Trim for a toy robot's elbow: half of a dark band round a white ABS arm. The other half closes from behind at y 0. One shape must do for the front of the left arm and, turned half round, the back of the right.

Sizes are from the shoulder axis: x outward from the robot's middle, z up, front is -y. The arm's skin is a near-ellipse (exponent 2.15):

| z | x | depth |
|---|---|---|
| -38 | 68.8 to 92.2 | 11.5 |
| -27 | 68.6 to 91.2 | 11.4 |
| -22 | 67.2 to 90 | 11.4 |
| -17 | 64.4 to 88.7 | 11.7 |
| -10 | 62.6 to 87.1 | 11.8 |

The forearm widens from z -34 down. The skin has a 3.1 hole along y at x 80, z -27.5. Only handling loads, but it must not come off. 300,000 a year.

It has to sit close on a curved skin and stay there, so I mould it in black ABS, which takes solvent cement on an ABS arm. The inside follows the skin with 0.05 for the cement, and the band stands 1.3 off the arm.

Its lower edge is at z -33.4, just above the forearm. The upper edge rises from about -22 on the inside of the arm to about -16 outside. A peg, 2.8 at its tip, enters the arm's hole and places the band while the cement sets.

A half ball of 12 diameter at the outer edge makes a round elbow knob with the other half. A 6.6 stud with a shallow recess decorates the front. The half ends 0.12 short of y 0, so two halves never meet before they seat. All of it pulls along y.

CAD program (FreeCAD, mm):

```python
"""Left elbow band."""

import math
import FreeCAD as App
import Part
from FreeCAD import Vector

FRONT = -1
DRAFT = math.tan(math.radians(0.7))  # ribs, bosses and pockets
LEAN = math.tan(math.radians(1.2))  # outer skins
CEMENT = 0.05
UPPER_ARM = [(-38, 68.8, 92.2, 11.5), (-27, 68.6, 91.2, 11.4), (-22, 67.2, 90, 11.4), (-17, 64.4, 88.7, 11.7), (-10, 62.6, 87.1, 11.8),
             (0, 60, 82.8, 11.5), (6, 60, 78.8, 10.2), (10, 61.5, 75.2, 7.8), (12.4, 65, 71.5, 3.5)]
FULLNESS = 2.15
BAND, BAND_T = [(60, -33.4), (100, -33.4), (100, -15), (88.3, -16.4), (78, -21.7), (60, -22.8)], 1.3
BAND_PEG, BAND_KNOB, BAND_SEAM = (80, -27.5), (89.3, -26.5, 12), 0.24
BAND_STUD = (83, -26, 6.6, -13)  # x, z, diameter and face


def eased(rows, count):
    """Rows at even steps, on curves that pass through the given ones and never overshoot them."""
    steps = [math.hypot(b[0] - a[0], max(abs(v - u) for u, v in zip(a[1:], b[1:]))) for a, b in zip(rows, rows[1:])]
    rates = [[(v - u) / h for u, v in zip(a, b)] for a, b, h in zip(rows, rows[1:], steps)]
    slopes = [rates[0], *([2 * p * q / (p + q) if p * q > 0 else 0 for p, q in zip(a, b)] for a, b in zip(rates, rates[1:])), rates[-1]]
    out = []
    for i in range(count):
        s, k = i * sum(steps) / (count - 1), 0
        while k < len(steps) - 1 and s > steps[k]:
            s, k = s - steps[k], k + 1
        t, h = s / steps[k], steps[k]
        out.append([(1 + 2 * t) * (1 - t) ** 2 * a + t * (1 - t) ** 2 * h * p + t * t * (3 - 2 * t) * b + t * t * (t - 1) * h * q
                    for a, b, p, q in zip(rows[k], rows[k + 1], slopes[k], slopes[k + 1])])
    return out


def sections(rows, inset):
    """The rows of the body that lies `inset` under the skin (over it, if negative), evenly spaced."""
    moved, last = [], len(rows) - 1
    for k, row in enumerate(rows):
        a, b = rows[max(k - 1, 0)], rows[min(k + 1, last)]
        flares = [math.atan2(out * (b[i] - a[i]), b[0] - a[0]) for i, out in ((1, -1), (2, 1), (3, 1))]
        rise = 1 if k == 0 else -1 if k == last else math.sin(sum(flares) / 3)
        x0, x1, depth = (inset * (1 - rise * math.sin(f)) / math.cos(f) for f in flares)
        moved.append((row[0] + inset * rise, row[1] + x0, row[2] - x1, row[3] - depth))
    return eased(moved, 2 * len(rows) - 2)


def oval(angle, fullness):
    c, s = math.cos(angle), math.sin(angle)
    r = (abs(c) ** fullness + abs(s) ** fullness) ** (-1 / fullness)
    return r * c, r * s


def spline(points, start, end):
    """A smooth cubic through the points, one unit of parameter apart, with the given end derivatives."""
    last = len(points) - 1
    poles = [points[0], points[0] + start / 3, *points[1:-1], points[-1] - end / 3, points[-1]]
    for _ in range(40):  # settles the inner poles
        for i in range(1, last):
            a, b = 3 if i == 1 else 2, 3 if i == last - 1 else 2
            poles[i + 1] = (points[i] * 12 - poles[i] * a - poles[i + 2] * b) / (12 - a - b)
    curve = Part.BSplineCurve()
    curve.buildFromPolesMultsKnots(poles, [4] + [1] * (last - 1) + [4], [float(i) for i in range(last + 1)], False, 3)
    return curve.toShape()


def half(form, fullness, side, inset=0.0):
    """The half of a sculpted body on one side of the parting, drafted all round, its flat ends too."""
    rows, wires, spans = sections(form, inset), [], 10
    for k, (z, x0, x1, depth) in enumerate(rows):
        part, mid, wide = k / (len(rows) - 1), (x0 + x1) / 2, (x1 - x0) / 2
        lean = LEAN * (1 - 2 * part)
        flat = [oval(math.pi * i / spans, fullness) for i in range(spans + 1)]
        flat = [((wide - 1.5 * LEAN * depth * v) * u, depth * v) for u, v in flat]
        points = [Vector(mid + x, side * y, z + lean * y) for x, y in flat]
        ends = [Vector(-1.5 * LEAN, way * side, way * lean) * (depth * math.pi / spans) for way in (1, -1)]
        arch = spline(points, *ends)
        wires.append(Part.Wire([arch, Part.LineSegment(points[-1], points[0]).toShape()]))
    return Part.makeLoft(wires, True, False, False, 8)


def rod(d, start, end, end_d):
    way = Vector(*end) - Vector(*start)
    return Part.makeCone(d / 2, end_d / 2, way.Length, Vector(*start), way)


def post(d, tip, root):
    """A boss or cored hole: d across at its tip, with draft toward its root."""
    return rod(d, tip, root, d + 2 * DRAFT * (Vector(*root) - Vector(*tip)).Length)


def grown(corners, by):
    """A polygon with every side moved outward."""
    turn = math.copysign(1, sum(a[0] * b[1] - a[1] * b[0] for a, b in zip(corners, corners[1:] + corners[:1])))
    ways = [(Vector(*b) - Vector(*a)).normalize() for a, b in zip(corners, corners[1:] + corners[:1])]
    outs = [Vector(w.y, -w.x, 0) * turn for w in ways]
    moved = [Vector(*p) + (a + b) * (by / (1 + a.dot(b))) for p, a, b in zip(corners, outs[-1:] + outs, outs)]
    return [(p.x, p.y) for p in moved]


def drafted(corners, tip, root, draft=DRAFT):
    """A polygon at `tip` along y, carried to `root` with draft. Its corners are (x, z)."""
    levels = ((corners, tip), (grown(corners, draft * abs(root - tip)), root))
    wires = [Part.makePolygon([Vector(x, level, z) for x, z in points + points[:1]]) for points, level in levels]
    return Part.makeLoft(wires, True, True)


def make_left_elbow_band():
    """Half a band: in front on the left arm, behind on the right."""
    (x, z), (knob_x, knob_z, knob_d), (stud_x, stud_z, stud_d, stud_y) = BAND_PEG, BAND_KNOB, BAND_STUD
    band = drafted(BAND, -14, 1, LEAN).common(half(UPPER_ARM, FULLNESS, FRONT, -BAND_T))
    centre = Vector(knob_x, 0.5, knob_z)
    knob = Part.makeSphere(knob_d / 2, centre)
    knob.rotate(centre, Vector(0, 0, 1), 90)  # the seam goes behind the parting
    band = band.fuse(knob).removeSplitter()
    band = band.fuse(post(stud_d, (stud_x, stud_y, stud_z), (stud_x, -8, stud_z))).removeSplitter()
    band = band.cut(half(UPPER_ARM, FULLNESS, FRONT, -CEMENT))
    band = band.cut(rod(stud_d - 2.4, (stud_x, stud_y, stud_z), (stud_x, stud_y + 0.35, stud_z), stud_d - 2.8))
    band = band.fuse(rod(2.8, (x, -9.6, z), (x, -12, z), 3.05)).removeSplitter()
    return band.common(Part.makeBox(60, 20, 40, Vector(50, -20 - BAND_SEAM / 2, -45)))


result = make_left_elbow_band()
Part.show(result)
```
